A sensor pedestal stands on the nose of a driverless tractor, and its right side has to be closed and made stiff. The side's outer face lies 138 mm from the centreline. Other distances are back from the doors' front face and up from the floor.

A bent steel front sheet ends against the side's inner face. Its outline is 300 mm back from the top at 1,205 mm down to 980 mm, slopes to 330 mm back at 962 mm, and drops to a base plate at 796 mm. Its outside bend radii are 7 mm at the top and at 980 mm, and 4 mm at 962 mm. A flat rear cover stands 470 mm back. A 5 mm lead from a stop button must pass through the side, 397 mm back and 830 mm up. The pedestal and its equipment weigh about 26 kg, and brake at up to 2.3 m/s². Indoors; 150 a year.

Braking pushes the pedestal forwards with only 26 x 2.3 = 60 N, so strength hardly matters. What counts is a side that holds the bent front sheet true while it is welded. A flat plate of S235, 4.76 mm thick, does this and needs no bending.

Its outline copies the outer face of the front sheet, including the 7 and 4 mm corner radii. The sheet butts against the plate's inner face, and both finish flush, which gives an even seam to weld. The plate is 409 mm high. It is 170 mm deep at the top and 140 mm below the step, and its straight rear edge meets the cover.

The only hole is 18 mm across, where the stop button's lead passes. It is wide enough for a rubber grommet, so the lead never touches the cut edge. The plate is laser cut, welded in and powder coated with the pedestal.

The model, in CadQuery:

```python
"""Pedestal side right."""

import cadquery as cq

T5 = 4.76
HOOD_TOP = 790
SHELL = 4
DECK_TOP = HOOD_TOP - SHELL
SPACER_H = 5
BRIDGE_LOW = DECK_TOP + SPACER_H
BRIDGE_TOP = BRIDGE_LOW + T5
PED_HALF, PED_FRONT, PED_WAIST, PED_REAR, PED_STEP, PED_TOP = 138, 300, 330, 470, 980, 1205
RISER_Y = 385

PED_LINE = [(PED_REAR, PED_TOP), (PED_FRONT, PED_TOP), (PED_FRONT, PED_STEP), (PED_WAIST, PED_STEP - 18), (PED_WAIST, BRIDGE_TOP)]


def make_pedestal_side_right():
    waist = cq.selectors.NearestToPointSelector((PED_HALF - T5 / 2, PED_WAIST, PED_STEP - 18))
    return (
        cq.Workplane("YZ", origin=(PED_HALF - T5, 0, 0))
        .polyline([*PED_LINE, (PED_REAR, BRIDGE_TOP)])
        .close()
        .extrude(T5)
        .edges("|X")
        .edges(waist)
        .fillet(4)
        .edges("|X and <Y")
        .fillet(7)
        .faces(">X")
        .workplane(origin=(PED_HALF, RISER_Y + 12, 830))
        .hole(18)
    )


result = make_pedestal_side_right()
```
